A plastic pipe cutter shears the pipe with a swinging blade, fed by one pawl and held by another. All positions in mm from the blade's screw, x towards the grips, y up, blade shut.

- Screw 6 diameter. The blade runs in a 3.0 slot beside a washer that needs 0.7.
- It opens 80°. Pipe lies 20.4 to 62.6 from the screw.
- Shut, the edge must lie below the cradle, a hollow of radius 17 centred at (-32.4, -14.5).
- The feeding pawl ends each stroke about 42 from the screw at -43°, after moving about 12°; the holding pawl catches at about -60°. At most 12 strokes.
- Load: 2,350 N on one tooth.
- Link pin 3.9 diameter at (27.5, 16.5); stop pin 4 diameter, pressed in at (16.4, 13.1).
- Must cut rigid PVC cleanly. Wet sites.
- 100,000 a year.

Teeth and edge share one plate, so the steel must be both tough and hard. Plain spring steel would be, but it rusts on wet sites, and nothing would protect the ground faces, the edge or the screw's bore. The strip is therefore martensitic stainless steel 1.4034 (X46Cr13) at 52 HRC. It is hardened under protective gas, which keeps scale off the teeth and holes, and tempered below 400 °C, as more heat would cost it its rust resistance. It is less tough than spring steel, but the load takes only half its strength: 2,350 N at 42 mm, 1.5 mm above the root, bends a tooth 3.25 mm wide and 2.3 mm thick to about 870 MPa, against some 1,800 MPa. Outline, teeth and holes are blanked from 2.5 mm strip; after hardening the faces are ground to 2.3 mm, which the slot leaves beside the washer.

A pitch of 8° divides the 80° into ten strokes and is safely less than the pawl's 12°. Ten teeth are driven. An eleventh, 2.5 mm lower, is there for the holding pawl, and the feeding pawl runs off past it. Tips lie at 44 mm and roots at 40.5 mm, with a 1.5 mm root radius to spread the bending stress.

The straight edge is 52 mm long and sweeps 14.3 to 63.9 mm from the screw, past both sides of the largest pipe. Shut, it lies 2.9 mm under the cradle. A wide bevel of 4° a side keeps the wedge thin in the cut; the last 1.8 mm is honed at 11° a side so that it does not fold.

CAD program (FreeCAD, mm):

```python
"""Blade, drawn shut. The origin is the handle's pivot; the blade's screw, from which the brief measures, is at BLADE_PIVOT."""

from math import cos, dist, radians, sin, tan

import FreeCAD as App
import Part
from FreeCAD import Vector

BLADE_PIVOT = (7.5, 50.5)
LINK_HEAD = (35, 67)
LINK_PIN = 4
SCREW = 6
PLAY = 0.1  # added to the holes that turn on the screw and the link pin
STOP_RADIUS, STOP_ANGLE = 21, 38.5  # the blade's stop pin
BLADE = 2.3  # stainless strip 1.4034, hardened to 52 HRC, then ground from 2.5
TEETH, TOOTH_PITCH, FIRST_TOOTH = 11, 8, -49
TOOTH_TIP, TOOTH_ROOT, TOOTH_ROUND, ROOT_ROUND = 44, 40.5, 0.6, 1.5
HORN_DROP = 2.5  # the lowest tooth is short and has no gullet: the holding pawl takes it, the drive pawl runs off
TIP_LAND, TOP_LAND, ROOT_LAND, UNDERCUT = 1.3, 2, 3.4, 0.3  # degrees about the blade screw; the top tooth runs into the blade's back
BLADE_BACK = [(9, 73.6, 14), (-50, 30, 8)]
EDGE_TIP, EDGE_ANGLE, EDGE_LENGTH = (-33.2, 1), 43, 52  # reaches from behind the cradle's wall to past the largest pipe
BEVELS = [(0.25, 4), (0.03, 11)]  # wide bevel and honed edge: half thickness at the edge, angle a side
HEEL, THROAT = 6, (36, 33, 4)  # blunt run-out behind the edge; the corner between it and the teeth


def polar(centre, radius, angle):
    return centre[0] + radius * cos(radians(angle)), centre[1] + radius * sin(radians(angle))


def rounded(corners):
    """Closed outline through (x, y, radius) corners."""
    points = [Vector(x, y, 0) for x, y, _ in corners]
    arcs = []
    for i, (_, _, radius) in enumerate(corners):
        corner = points[i]
        back = (points[i - 1] - corner).normalize()
        ahead = (points[(i + 1) % len(points)] - corner).normalize()
        half = back.getAngle(ahead) / 2
        setback = radius / tan(half)
        middle = corner + (back + ahead).normalize() * (radius / sin(half) - radius)
        arcs.append((corner + back * setback, middle, corner + ahead * setback))

    edges = []
    for i, (start, middle, end) in enumerate(arcs):
        edges.append(Part.LineSegment(arcs[i - 1][2], start).toShape())
        edges.append(Part.Arc(start, middle, end).toShape())
    return Part.Wire(edges)


STOP_PIN = polar(BLADE_PIVOT, STOP_RADIUS, STOP_ANGLE)


def blade_outline():
    teeth = []
    for k in range(TEETH):
        flank, drop = FIRST_TOOTH + k * TOOTH_PITCH, 0 if k else HORN_DROP
        land = TIP_LAND if k < TEETH - 1 else TOP_LAND
        teeth += [(*polar(BLADE_PIVOT, TOOTH_ROOT - drop, flank + a), ROOT_ROUND) for a in (-ROOT_LAND, 0)]
        teeth += [(*polar(BLADE_PIVOT, TOOTH_TIP - drop, flank + a), TOOTH_ROUND) for a in (-UNDERCUT, land)]
    heel = polar(EDGE_TIP, EDGE_LENGTH + HEEL, EDGE_ANGLE)
    return [(*EDGE_TIP, 0.6), (*heel, 10), THROAT, *teeth[1:], *BLADE_BACK]


BLADE_HOLES = [(BLADE_PIVOT, SCREW + PLAY), (LINK_HEAD, LINK_PIN + PLAY), (STOP_PIN, LINK_PIN)]
EDGE_LINE = polar(EDGE_TIP, -8, EDGE_ANGLE), polar(EDGE_TIP, EDGE_LENGTH, EDGE_ANGLE)

profile = Part.Face(rounded(blade_outline())).translated(Vector(0, 0, -BLADE / 2))
blade = profile.extrude(Vector(0, 0, BLADE))
for place, size in BLADE_HOLES:
    blade = blade.cut(Part.makeCylinder(size / 2, 2 * BLADE, Vector(*place, -BLADE)))

edge_start = Vector(*EDGE_LINE[0], 0)
along = Vector(*polar((0, 0), 1, EDGE_ANGLE), 0)
across = Vector(*polar((0, 0), 1, EDGE_ANGLE + 90), 0)
for z, angle in BEVELS:
    rise = tan(radians(angle))
    section = [(-1, z - rise), ((BLADE - z) / rise, BLADE), (-1, BLADE)]
    corners = [edge_start + across * x + Vector(0, 0, height) for x, height in section]
    wheel = Part.Face(Part.makePolygon(corners + corners[:1])).extrude(along * dist(*EDGE_LINE))
    blade = blade.cut(wheel).cut(wheel.mirror(Vector(0, 0, 0), Vector(0, 0, 1)))

result = blade.removeSplitter()
Part.show(result)
```
